This arm carries one driven wheel of a 50 kg indoor robot and lets it follow the floor. Positions are from the floor point under the axle.

- Pivot: 10 mm pin, 130 ahead and 40 up, in two flanged bushes 12 mm outside, flanges 18 × 1. The fork is 27.8 wide inside; leave 0.8 end play.
- Travel stop: a 9.95 mm pin, 97 ahead and 40 up, must allow the wheel 10 mm down and 6 mm up.
- Axle: 16 mm, 70 up, with a flat 6 above its centre, facing up. A steel plate with two 6.6 mm holes, 32 apart, presses on the flat.
- Spring: 25 mm coil, 52 behind the axle, seated 34 up; its guide takes an M5 screw.
- Room: a plate lies 70 up, open for 35 mm ahead of and behind the axle.
- Load: 120 N at the wheel, 245 N on a bump, both 43.5 mm outboard of the arm's middle; 8 N m axle torque.
- 400 a year.

The side profile holds every interface, so the arm is milled from aluminium as one 25 mm thick profile. With the two 1 mm flanges it leaves the 0.8 mm of play in the fork.

The axle drops into an open slot from above. The jaws end 0.4 mm below its flat, so the plate grips the axle before it meets the arm. Two M6 threads, 16 mm deep, take its screws.

The stop is a 14 mm hole round the 9.95 mm pin, set 0.5 mm high. That offset turns equal play into 10 mm of drop and 6 mm of rise at the wheel.

The beam is 28 mm deep at the pivot. On a bump, the section through the stop hole sees at most 245 × 97 = 24 N m from the load and 8 N m from the axle: 32 N m over about 2,860 mm³, or 11 MPa. The wheel stands 43.5 mm outboard, so the load also twists the beam by 245 × 43.5 = 10.7 N m. The strips above and below the hole, 21 mm apart, take this as 510 N sideways each, which bends them over half the hole's width: 510 × 7 = 3.6 N m over about 700 mm³, 5 MPa more. Together that is 16 MPa, still little for aluminium. Behind the axle an 8 mm tail is enough for the spring. The outer edges are broken by 0.3 mm, and the bush bore has a 0.5 mm lead-in.

CAD program (CadQuery, mm):

```python
"""Suspension arm."""

import math
import cadquery as cq

PITCH = {3: 0.5, 4: 0.7, 5: 0.8, 6: 1, 8: 1.25, 10: 1.5}
LEAD_IN = 0.5
EDGE_BREAK = 0.3
WHEEL_D = 140
AXLE_D = 16
AXLE_FLAT = 6
SWING_W = 25
SWING_R = 14
PIVOT_Y = -130
PIVOT_Z = 40
SWING_STOP, SWING_HOLE_D, SWING_HOLE_RISE = 33, 14, 0.5  # a second pin, this far behind the pivot, in a wide hole: the wheel can drop 10 and rise 6
BUSH_D = 12
FORK_PINS = (PIVOT_Y, PIVOT_Y + SWING_STOP)
CLAMP_L, CLAMP_SCREW_Y, CLAMP_GAP, JAW_THREAD = 50, 16, 0.4, 16
JAW_Z = WHEEL_D / 2 + AXLE_FLAT - CLAMP_GAP
TAIL_Y, TAIL_Z = 66, (PIVOT_Z - SWING_R, 34)
SPRING_Y = 52
SIDES = (1, -1)


def tapped(places, size, depth):
    """Blind threads down from places (x, y, z), with the tap drill's run-out under them."""
    core, end = (size - PITCH[size]) / 2, depth + 2 * PITCH[size]
    tip = end + core * math.tan(math.radians(31))
    return [
        cq.Workplane("XY", origin=place)
        .polyline([(0, 0), (size / 2, 0), (size / 2, -depth), (core, -depth), (core, -end), (0, -tip)])
        .close()
        .revolve(360, (0, 0), (0, 1))
        for place in places
    ]


SWING_HOLE = (FORK_PINS[1], PIVOT_Z + SWING_HOLE_RISE)


def make_suspension_arm():
    """Its profile is drawn from the side: x runs backward from the axle, y up from the floor, and z across the robot."""
    (low, high), corner = TAIL_Z, 5
    top = PIVOT_Z + SWING_R
    arm = (
        cq.Workplane("XY")
        .moveTo(PIVOT_Y, low)
        .lineTo(TAIL_Y, low)
        .lineTo(TAIL_Y, high)
        .lineTo(CLAMP_L / 2, high)
        .lineTo(CLAMP_L / 2, JAW_Z)
        .lineTo(-CLAMP_L / 2, JAW_Z)
        .lineTo(-CLAMP_L / 2, top)
        .lineTo(PIVOT_Y, top)
        .threePointArc((PIVOT_Y - SWING_R, PIVOT_Z), (PIVOT_Y, low))
        .close()
        .extrude(SWING_W / 2, both=True)
    )
    arm = arm.edges("|Z and >X").fillet(2)
    arm = arm.edges("|Z and >Y").fillet(2)
    for place in ((CLAMP_L / 2, high, 0), (-CLAMP_L / 2, top, 0)):
        arm = arm.edges("|Z").edges(cq.selectors.NearestToPointSelector(place)).fillet(corner)

    axle_slot = (
        cq.Workplane("XY", origin=(0, WHEEL_D / 2 + AXLE_D, 0))
        .slot2D(3 * AXLE_D, AXLE_D, 90)
        .extrude(SWING_W, both=True)
    )
    arm = arm.cut(axle_slot).faces("|Z").edges().chamfer(EDGE_BREAK)

    for place, d, size in (((PIVOT_Y, PIVOT_Z), BUSH_D, LEAD_IN), (SWING_HOLE, SWING_HOLE_D, EDGE_BREAK)):
        arm = arm.cut(cq.Workplane("XY").moveTo(*place).circle(d / 2).extrude(SWING_W, both=True))
        arm = arm.edges("%CIRCLE").filter(lambda e: abs(e.radius() - d / 2) < 0.01).chamfer(size)

    arm = arm.cut(cq.Workplane("XZ").moveTo(SPRING_Y, 0).circle(5 / 2).extrude(-2 * PIVOT_Z))
    for thread in tapped([(side * CLAMP_SCREW_Y, JAW_Z, 0) for side in SIDES], 6, JAW_THREAD):
        arm = arm.cut(thread)
    return arm


result = make_suspension_arm()
```
